Under a laser cutting table, the space is divided so that smoke is drawn only from the part in use. This is the dividing wall, also used to close the table's ends.

- Datum: machine centre for x, floor for z.
- Smoke ducts on both sides: inner faces at x = ±780, undersides at z = 418, lower corners of radius 12.
- Four lengthwise carriers, 6 mm thick, at x = -675, -225, 315 and 675, undersides at z = 500. They stop about 20 mm short of the walls at the table's ends.
- At the table's ends a tube lies above, underside at z = 518; no wall may stand higher.
- Scrap funnels meet the wall from both sides with rims at about z = 408, out to x = ±796. Facing rims are 3 mm apart.
- Sparks and hot slag; no bought seals.
- 800 a year.

Sparks and slag rule out anything but steel, and the gap between the funnels sets the sheet at 3 mm. The wall is laser-cut from S235, folded at both ends and welded in.

Its foot runs from z = 395 to 418 and is 1,592 mm wide, so it passes under the ducts and covers the funnels' rims right out to their ends. Above that the wall fits between the ducts. Each end is folded into a flange of about 23 mm, one forward and one rearward, for welding to the duct's face. The flanges start at z = 432, above the duct's rounded corner, and 8 mm reliefs free the folds.

The top is at z = 518. In the walls between zones, four slots, 8 mm wide and open upward from z = 499, clear each carrier by 1 mm at the sides and below. No carrier reaches the two end walls, so there the slots would leave four holes of 8 x 19 mm under the tube, which sparks can pass. Those two walls are cut without slots; their outline and folds are the same. Their two reliefs, each a hole of 8 x 14 mm beside the duct, would pass sparks too, and are filled with weld once the flanges are welded on. The program builds both: `end_wall` is the plain wall, and `result` the slotted one.

The part in CadQuery (millimetres):

```python
"""Zone wall. Parts two zones, or closes the table's end. The funnels are welded to it, and its flanges to the ducts."""

import cadquery as cq

TOP = 620
SHEET = 2
DUCT_X = 830
DUCT_W = 100
DUCT_H = 200
DUCT_IN, DUCT_Z = DUCT_X - DUCT_W / 2, TOP - SHEET - DUCT_H / 2
ZONE_WALL_Z = 395
ZONE_FLANGE = 22
ZONE_RELIEF = (8, 14)
DUCT_BOTTOM = DUCT_Z - DUCT_H / 2
FUNNEL_X = 398
FUNNEL_T = 3
END_TUBE = (150, 100, 6)
CARRIER_X = (-675, -225, 315, 675)
CARRIER_T = 6
CARRIER_Z = (500, 595)

top, t, inner, foot = TOP - SHEET - END_TUBE[1], FUNNEL_T, DUCT_IN - ZONE_RELIEF[0], DUCT_BOTTOM + ZONE_RELIEF[1]
half = [(2 * FUNNEL_X, ZONE_WALL_Z), (2 * FUNNEL_X, DUCT_BOTTOM), (inner, DUCT_BOTTOM), (inner, foot)]

# The lower web, between the funnels
web = (
    cq.Workplane("XZ")
    .polyline([*half, *[(-x, z) for x, z in half[::-1]]])
    .close()
    .extrude(t / 2, both=True)
)

# The folded sheet; its inside bend radius is one thickness
bend_x, bend_y = DUCT_IN - 2 * t, 1.5 * t
sheet = (
    cq.Workplane("XY", origin=(0, 0, foot))
    .moveTo(DUCT_IN, -ZONE_FLANGE)
    .lineTo(DUCT_IN, -bend_y)
    .tangentArcPoint((bend_x, t / 2), relative=False)
    .lineTo(-bend_x, t / 2)
    .tangentArcPoint((t - DUCT_IN, bend_y), relative=False)
    .lineTo(t - DUCT_IN, ZONE_FLANGE)
    .lineTo(-DUCT_IN, ZONE_FLANGE)
    .lineTo(-DUCT_IN, bend_y)
    .tangentArcPoint((-bend_x, -t / 2), relative=False)
    .lineTo(bend_x, -t / 2)
    .tangentArcPoint((DUCT_IN - t, -bend_y), relative=False)
    .lineTo(DUCT_IN - t, -ZONE_FLANGE)
    .close()
    .extrude(top - foot)
)

# Slots for the carriers
slots = (
    cq.Workplane("XZ")
    .pushPoints([(x, CARRIER_Z[0] + 99) for x in CARRIER_X])
    .rect(CARRIER_T + 2, 200)
    .extrude(t, both=True)
)

result = web.union(sheet).cut(slots)
```
